Something must carry a toy car's rear wheel so that its gearmotor doesn't. Sizes in mm; y is outward from the car's centre plane, heights are from the axle's axis.

The motor is 12 high and 10 thick, and lies from y = 3.4 to 27.4. The acetal axle outside it has a collar 7.2 across from y = 27.6 to 28.7, a 6.0 journal to 31.7, and a 5.5 journal from 32.3 to the wheel's hub at 44.5.

The housing offers these holds: a hole of 8.9 in the side wall, y = 29.75 to 31.65; a seat 6 below the axis at y = 7; a rib 2.8 above it from y = 7 to 12; and side stops 12.9 apart there.

A lean brings 32 N up at y = 49. The motor's casing twists back with 40 N mm at stall, and nothing else holds it against that. Pulling a wheel off takes up to 55 N. Two per car, 40,000 a year.

The wheel hangs 18 mm outside the wall, so the carrier needs a second hold far inside. It is a tube through the wall that continues as two cheeks beside the motor, to y = 7. Over 23 mm of lever the inner hold takes only 32 x 18.3 / 23 = 25 N. The cheeks stand 10.2 to 10.6 mm apart and also stop the motor's casing from turning.

ABS, injection moulded along the axle, lets one core pin form both bearings, so they are in line. They are 3 mm long, with bores of 6.2 and 5.7 mm, and the outer one ends 1 mm short of the hub.

The tube is 8.8 mm across. At the wall it sees 32 x 17.35 / 49 mm³ = 11 MPa. Corners see more, so the lean needs a test. A face behind the inner bearing catches the axle's collar, and the plate round it passes the pull to the side wall.

The model, in build123d:

```python
"""Axle carrier. A tube with both bearings of a drive axle. Its cheeks take the motor's torque on the flats, and lead the wheel's bending into the housings.
Here z points outward from the drive axle's inner end, which is at y = 27.6 in the brief; x runs along the car, and y is the height from the axle's axis."""

import math
from build123d import *

PITCH = 8
PLATE = 3.2
BRICK_PLAY = 0.1  # a side
LEAD_IN = 0.3
DRAFT = 1
RIB_DRAFT = 0.5
HALF_W = 4 * PITCH - BRICK_PLAY
SEAM_BEVEL = 0.25
AXLE_Z = 3 * PLATE
TONGUE_Y = HALF_W - SEAM_BEVEL  # outer face of the side wall at the carrier's hole
TONGUE_T = 1.9
END_PLAY = (0.35, 0.15)  # inward, outward
JOURNAL_D = 6
DRIVE_COLLAR = (7.2, 1.1)  # diameter, length
NOSE_JOURNAL_D = 5.5
BEARING_PLAY = 0.2  # on the diameter
BEARING_L = 3
MOTOR_W = 12
MOTOR_T = 10
MOTOR_Y = 27.4  # the gearbox's face
CRADLE_PLAY = 0.1
MOTOR_END_PLAY = 0.2
CARRIER_TAIL_Y = 7
CARRIER_NOSE_Y = 43.5
CARRIER_TUBE_D = 8.8
CARRIER_HUB_D = 10.2
CHEEK_HALF_W = 6.3  # outside, at the tail
CHEEK_Z = 12.3


def slope(degrees):
    return math.tan(math.radians(degrees))


THRUST_Y = TONGUE_Y - TONGUE_T
DRIVE_Y = MOTOR_Y + MOTOR_END_PLAY  # the drive axle's inner end
CARRIER_PARTING = DRIVE_COLLAR[1] + END_PLAY[1]  # at the face that takes the collar's thrust


def patch(z, x0, x1, y0, y1):
    """A level rectangle between its edges."""
    with BuildSketch(Plane.XY.offset(z)) as sketch:
        with Locations(((x0 + x1) / 2, (y0 + y1) / 2)):
            Rectangle(abs(x1 - x0), abs(y1 - y0))
    return sketch.sketch


def half_section(points):
    """A profile of (radius, z) to revolve."""
    with BuildSketch(Plane.XZ) as sketch:
        with BuildLine():
            Polyline(*points, close=True)
        make_face()
    return sketch.sketch


def carrier_bore():
    """The room for the drive axle's collar, and its two bearings."""
    collar_r, thrust, nose = (DRIVE_COLLAR[0] + LEAD_IN) / 2, CARRIER_PARTING, CARRIER_NOSE_Y - DRIVE_Y
    inner_r, outer_r = ((d + BEARING_PLAY) / 2 for d in (JOURNAL_D, NOSE_JOURNAL_D))
    opened = BEARING_L * slope(RIB_DRAFT)
    with BuildPart() as bore:
        revolve(half_section([(0, 0), (collar_r + thrust * slope(DRAFT), 0), (collar_r, thrust), (inner_r + opened, thrust), (inner_r, thrust + BEARING_L),
                              (outer_r + opened, nose - BEARING_L), (outer_r, nose), (0, nose)]), Axis.Z)
    return bore.part


tail, parting, face, nose = CARRIER_TAIL_Y - DRIVE_Y, CARRIER_PARTING, THRUST_Y - CRADLE_PLAY / 2 - DRIVE_Y, CARRIER_NOSE_Y - DRIVE_Y
grown = (parting - tail) * slope(RIB_DRAFT)
plate = patch(parting, -CHEEK_HALF_W - grown, CHEEK_HALF_W + grown, -MOTOR_W / 2 - grown, CHEEK_Z - AXLE_Z + grown)
gap, tube_r, hub_r = MOTOR_T / 2 + CRADLE_PLAY, CARRIER_TUBE_D / 2, CARRIER_HUB_D / 2
with BuildPart() as carrier:
    extrude(plate, tail - parting, taper=RIB_DRAFT)
    extrude(plate, face - parting, taper=DRAFT)
    revolve(half_section([(0, 0), (hub_r - parting * slope(DRAFT), 0), (hub_r, parting), (tube_r, face), (tube_r - (nose - face) * slope(DRAFT), nose), (0, nose)]), Axis.Z)
    extrude(patch(0, -gap, gap, -MOTOR_W, MOTOR_W), tail, taper=-RIB_DRAFT, mode=Mode.SUBTRACT)
    add(carrier_bore(), mode=Mode.SUBTRACT)

result = carrier.part
```
